A stepper's shaft that also carries vacuum from a rotary fitting on top to a side port, and holds a suction head below. Heights are from the motor's mounting face, upward.
- Bearings, 10 mm bore: 3.5 to 8.5 and 43 to 48.
- Rotor, 11 mm bore: 12 to 39.5, bonded. Its tongue is 2 mm wide and reaches in to 5.08 mm radius. An 11.1 mm bore spacer follows, up to 43.
- Encoder hub, 10 mm bore: 48 to 63.8, M3 set screw at 60.8.
- Rotary fitting: G1/8 female, from 69.5, sealing on the shaft's top at 75.5.
- Elbow: M5, 7 mm gasket, at -17.
- Head: 9.5 mm bore from -24.5 to -26.7, then a 9.3 mm pocket with a flat 3.83 mm off the axis and 1.5 mm radii at the flat's ends, floor at -28. An M5 screw enters 6.2 mm from below and must shut that end.
- Loads: 0.43 N m; 9 N sideways at -97.5.

Air, torque and three ground fits share one bar, in corrosion-resistant, free-cutting stainless 303. It is turned and drilled from both ends, then ground between centres.

A 12.8 mm collar between front bearing and rotor stops both. The rotor's seat is 10.96 mm, for a bonded slip fit, and the journals are 10.005 mm. Next to the journals the shaft is 9.97 mm, so bearings and hub pass freely.

The bore is 6 mm from the top but only 3 mm at the port. The port's seat lies 3.5 mm off the axis, so 2 mm of wall remains for thread, two and a half turns. That seat is 7.1 mm wide and bears the whole gasket.

Below, a 9.48 mm spigot centres the head and a flat at 3.8 mm drives it. The tip with the flat is turned to 8.8 mm. At 9.1 mm it would still pass the pocket's 9.3 mm, but the flat's two edges that run along the shaft would foul the pocket's radii by 0.02 mm; at 8.8 mm they clear them by 0.03 mm and need no chamfer. Port, keyway and both flats face one way, for a single milling set-up. The thinnest wall is 0.9 mm, at the neck under the G1/8 thread.

The model, in build123d:

```python
"""Shaft. Port, keyway and both flats lie at +y."""

import math
from build123d import *

FRONT_H, REAR_H = 10, 9
LEAD_IN = 0.3
SHEET = 0.5
STATOR_SHEETS = 63
STACK = STATOR_SHEETS * SHEET  # stack and cores are built up by height, bonded and faced within 0.05; their sheets are drawn at 0.5 each
CORE_SHEETS = 25
MAGNET_H = 2.5
SHAFT_COLLAR_D, SHAFT_COLLAR = 12.8, 3.5  # the stop for the cores from above and for the front bearing from below
SPACER_H = 3.5
BEARING_W = 5
REAR_Z = FRONT_H + STACK
BACK_Z = REAR_Z + REAR_H
CORE_H = CORE_SHEETS * SHEET
MAGNET_Z = FRONT_H + (STACK - MAGNET_H) / 2
ROTOR_Z, ROTOR_TOP_Z = MAGNET_Z - CORE_H, MAGNET_Z + MAGNET_H + CORE_H
FRONT_BEARING_Z, REAR_BEARING_Z = ROTOR_Z - SHAFT_COLLAR - BEARING_W, ROTOR_TOP_Z + SPACER_H
SHAFT_D = 9.97  # it passes the bearings' bore of 10
JOURNAL_D, CORE_SEAT_D = 10.005, 10.96  # journals k5; the cores slide on and are bonded
KEYWAY_W, KEYWAY_R, KEYWAY_RUN = 2.04, 5.03, 1.2
SHOULDER_Z, NECK_Z, SHAFT_TOP_Z = -24, 68, 75.5
NECK_D, NECK_L = 7.8, 1.7
INLET_THREAD = 9.728
SPIGOT_D, SPIGOT_L = 9.48, 4  # it centres the cylinder
TIP_D, TIP_L, TIP_FLAT = 8.8, 1.5, 3.8  # the flat lies under the port, and clocks and drives the cylinder; the tip is slim enough for the flat's edges to clear the pocket's radii
HUB_FLAT, HUB_FLAT_L = 4.4, 6  # for the encoder's set screw
SHAFT_END_Z = SHOULDER_Z - SPIGOT_L
SEAT_START_Z, SEAT_END_Z = FRONT_BEARING_Z + BEARING_W, REAR_BEARING_Z - 0.5
UPPER_BORE, UPPER_BORE_L, LOWER_BORE = 6, 70, 3  # narrow at the port, to leave it two and a half full turns of thread
M5 = 5
M5_CORE = 4.2
HEAD_TAP = 7.5
HEAD_DRILL = 8.7
UPPER_PORT_Z = -17
UPPER_SEAT = 3.5
UPPER_SPOT_D = 8
PORT_TAP, PORT_DRILL = 4.1, 5.4
BASE_T = 2
HUB_H = 6
DISC_T = 0.2
SENSOR_H = 10.2
SENSOR_FOOT = BASE_T + 0.1
SLOT_H = SENSOR_FOOT + SENSOR_H / 2
DISC_H = SLOT_H + DISC_T / 2  # its upper face
HUB_SCREW_Z = BACK_Z + DISC_H + HUB_H / 2
UP = (Align.CENTER, Align.CENTER, Align.MIN)
DOWN = (Align.CENTER, Align.CENTER, Align.MAX)


def tan(degrees):
    return math.tan(math.radians(degrees))


def section(*points):
    """A half section (radius, height) to revolve about z."""
    with BuildSketch(Plane.XZ) as half:
        Polygon(*points, align=None)
    return half.sketch


def drilled(d, depth, angle=140):
    """A drilled hole with its point, from z = 0 downward."""
    with BuildPart() as hole:
        revolve(section((0, 0), (0, -depth - d / 2 / tan(angle / 2)), (d / 2, -depth), (d / 2, 0)), Axis.Z)
    return hole.part


def shaft_outline(stock=0):
    """The shaft's outside from the lower end up, as (radius, height); stock stays on the seats that are ground."""
    r, journal, seat, collar = SHAFT_D / 2, JOURNAL_D / 2 + stock, CORE_SEAT_D / 2 + stock, SHAFT_COLLAR_D / 2
    front, rear, tip = FRONT_BEARING_Z - 0.5, REAR_BEARING_Z + BEARING_W, SHAFT_END_Z + TIP_L
    return [(TIP_D / 2 - LEAD_IN, SHAFT_END_Z), (TIP_D / 2, SHAFT_END_Z + LEAD_IN), (TIP_D / 2, tip), (SPIGOT_D / 2, tip + LEAD_IN),
            (SPIGOT_D / 2, SHOULDER_Z - LEAD_IN), (r, SHOULDER_Z), (r, front - 0.5), (journal, front), (journal, SEAT_START_Z),
            (collar, SEAT_START_Z), (collar, ROTOR_Z), (seat, ROTOR_Z), (seat, SEAT_END_Z - 0.6), (seat - 0.15, SEAT_END_Z),
            (journal, SEAT_END_Z), (journal, rear - 0.5), (r, rear), (r, NECK_Z - LEAD_IN), (r - LEAD_IN, NECK_Z), (NECK_D / 2, NECK_Z),
            (NECK_D / 2, NECK_Z + NECK_L), (INLET_THREAD / 2, NECK_Z + NECK_L), (INLET_THREAD / 2, SHAFT_TOP_Z - 0.7), (INLET_THREAD / 2 - 0.7, SHAFT_TOP_Z)]


outward = (Align.CENTER, Align.MIN, Align.MIN)
with BuildPart() as shaft:
    revolve(section(*shaft_outline(), (LOWER_BORE / 2, SHAFT_TOP_Z), (LOWER_BORE / 2, SHAFT_END_Z)), Axis.Z)
    with Locations((0, 0, SHAFT_TOP_Z)):
        add(drilled(UPPER_BORE, UPPER_BORE_L), mode=Mode.SUBTRACT)
    with Locations(Location((0, 0, SHAFT_END_Z), (180, 0, 0))):
        Cylinder(M5 / 2, HEAD_TAP, align=DOWN, mode=Mode.SUBTRACT)
        add(drilled(M5_CORE, HEAD_DRILL), mode=Mode.SUBTRACT)
    with Locations(Location((0, UPPER_SEAT, UPPER_PORT_Z), (-90, 0, 0))):
        Cylinder(UPPER_SPOT_D / 2, SHAFT_D, align=UP, mode=Mode.SUBTRACT)
        Cylinder(M5 / 2, PORT_TAP, align=DOWN, mode=Mode.SUBTRACT)
        add(drilled(M5_CORE, PORT_DRILL), mode=Mode.SUBTRACT)
    with Locations((0, TIP_FLAT, SHAFT_END_Z)):
        Box(SHAFT_D, SHAFT_D, TIP_L, align=outward, mode=Mode.SUBTRACT)
    with Locations((0, HUB_FLAT, HUB_SCREW_Z - HUB_FLAT_L / 2)):
        Box(SHAFT_D, SHAFT_D, HUB_FLAT_L, align=outward, mode=Mode.SUBTRACT)
    with BuildSketch(Plane.XZ.offset(-KEYWAY_R)):
        with Locations((0, (ROTOR_Z + SEAT_END_Z) / 2)):
            SlotOverall(SEAT_END_Z - ROTOR_Z + 2 * KEYWAY_RUN, KEYWAY_W, rotation=90)
    extrude(amount=-SHAFT_D, mode=Mode.SUBTRACT)

result = shaft.part
```
